The welding wire makes a robot's wire feeder live. Its drive stands on an insulating foot in a steel case, and the case must also be held off the earthed bracket below. Four M6 screws, at x ±45 and y ±42 from their common centre, pass down through the drive's foot, the case and this part into the bracket and clamp them all. Their heads stand on the foot, and the case's holes for them are 6.6 wide. Another screw stands on the bracket with a head 10 across and 6 high, at x 13, y −62; the case overhangs it and must stay 3 or more above. A line clamp on the bracket has a screw at x −9, y −90, whose head is also 10 across and reaches 9 above the bracket; the edge of the case and its cover overhang it and need the same gap. A cable window in the bracket begins at x −60 and must stay free. The feeder weighs about 6 kg; dust and some oil are present. 1,500 are wanted each year.

What is needed is a flat, stiff spacer that doesn't conduct. Acetal sheet takes up little water, stands oil and keeps its thickness under the screws, and a laser cuts the whole part in one pass.

The screw head under the case sets the thickness: 6 for the head and 3 for the gap make 9, so I take the 10 mm sheet, which leaves 4. Over the line clamp's screw it leaves only 1, which is 2 too little. So I ask the clamp's designer for an M6 button head there, 3.3 high: with the clamp's 3 below it, it reaches 6.3 and leaves 3.7. The plate is 114 x 108. Its edges stop 3 short of the head at x 13, y −62 on one side and 3 short of the cable window on another. They lie 12 outside the screws' centres all round, so that the feeder stands steadily. The four holes are 8 wide, 1 mm clear round each screw, so small errors in case and bracket don't load the plastic sideways. But this part alone doesn't insulate the case: in its 6.6 holes the steel is 0.3 from each earthed screw and can touch it. So I ask the case's designer to open its holes to 13.2 before any feeder is built, and to have an acetal ring 13 outside, 6.4 inside and 1 thick laid in each round the screw, which keeps the steel at least 3 away. The corners are rounded to 6. The model below has only this plate, which suits both changes as it is, as the rings lie on it round its 8 mm holes. The button head belongs to the line clamp, and the wider holes and their rings to the case.

The model, in OpenSCAD:

```openscad
// Feeder insulator. The common centre of its four screws is at x -47, y 22, and its underside, on the bracket, at z 84.

$fn = 96;

eps = 0.01;

FEEDER_SEAT = 78;
DRIVE_SCREWS = [for (x = [-92, -2], y = [-20, 64]) [x, y]];
thickness = 10;
corner_radius = 6;
screw_hole = 8;

module box(u0, u1, v0, v1, r) {
    translate([u0 + r, v0 + r])
        offset(r = r)
            square([u1 - u0 - 2 * r, v1 - v0 - 2 * r]);
}

translate([0, 0, FEEDER_SEAT + 6])
    difference() {
        linear_extrude(height = thickness)
            box(-104, 10, -32, 76, corner_radius);
        for (at = DRIVE_SCREWS)
            translate([at[0], at[1], -eps])
                cylinder(d = screw_hole, h = thickness + 2 * eps);
    }
```
